Four posts carry the beam from which a guard's sliding doors hang; they also hold fence panels. Heights are from the floor.

- Foot: a 5 mm steel sheet under the post.
- Beam: lies against the post's inner face from 2440 to 2570 mm. One M8 screw per post, at 2490, comes from inside the beam.
- Panels: fixed at one side or both by M6 screws at 395 and 1995 mm, 10 mm outside the post's middle. Each screw's thread is in a boss welded to the post, and its tip may come through.
- Allow 110 kg for beam and doors together, hanging 150 mm inside the posts' middle.
- Two of the posts stand beside the doorway, so keep all four narrow along the fence.
- 48 a year.

The load hangs to one side, so the post has to resist bending toward the inside. Shared by four, it is 1080 x 0.15 / 4 = 40 N m. I take 60 x 40 x 3 mm rectangular tube and turn its long side across the fence, which also keeps it to 40 mm beside the doorway. The stress is 40 000 / 8500 = 5 MPa, and by itself the post would lean about 2 mm at the beam, so stiffness rather than strength justifies the section.

It is sawn to 2570 mm and reaches 2575 on its foot, just above the beam. A 3 mm wall holds little more than two turns of an M8 thread. The inner face therefore has a 16 mm hole at the beam's screw, into which a threaded boss is welded flush. Each side has two 6.6 mm holes, 10 mm off the middle, that let the panel screws' tips through. All holes are drilled in a jig. Mild steel is enough and welds well.

CAD program (CadQuery, mm):

```python
"""Tall post. z = 0 is its lower end, 5 above the floor; +x points to the inside of the guard."""

import cadquery as cq

CLEAR = {3: 3.4, 4: 4.5, 5: 5.5, 6: 6.6, 8: 9, 10: 11, 12: 13.5, 16: 17.5}
TALL_TOP = 2575
FIXINGS = (395, 1995)
POST_SECTION, POST_SHOE, PANEL_OFFSET = (60, 40, 3), 5, 10  # the panels stand this far outside the posts' middle
BEAM_BOLT_Z = 2490

w, h, wall = POST_SECTION
length = TALL_TOP - POST_SHOE

inside = (
    cq.Workplane("XY")
    .rect(w - 2 * wall, h - 2 * wall)
    .extrude(length)
    .edges("|Z")
    .fillet(0.5 * wall)
)
tube = (
    cq.Workplane("XY")
    .rect(w, h)
    .extrude(length)
    .edges("|Z")
    .fillet(1.5 * wall)
    .cut(inside)
)

post_holes = (
    cq.Workplane("XZ")
    .pushPoints([(-PANEL_OFFSET, z - POST_SHOE) for z in FIXINGS])
    .circle(CLEAR[6] / 2)
    .extrude(h, both=True)
)
beam_hole = (
    cq.Workplane("YZ")
    .center(0, BEAM_BOLT_Z - POST_SHOE)
    .circle(16 / 2)
    .extrude(w)
)  # a boss is welded in flush

result = tube.cut(post_holes).cut(beam_hole)
```
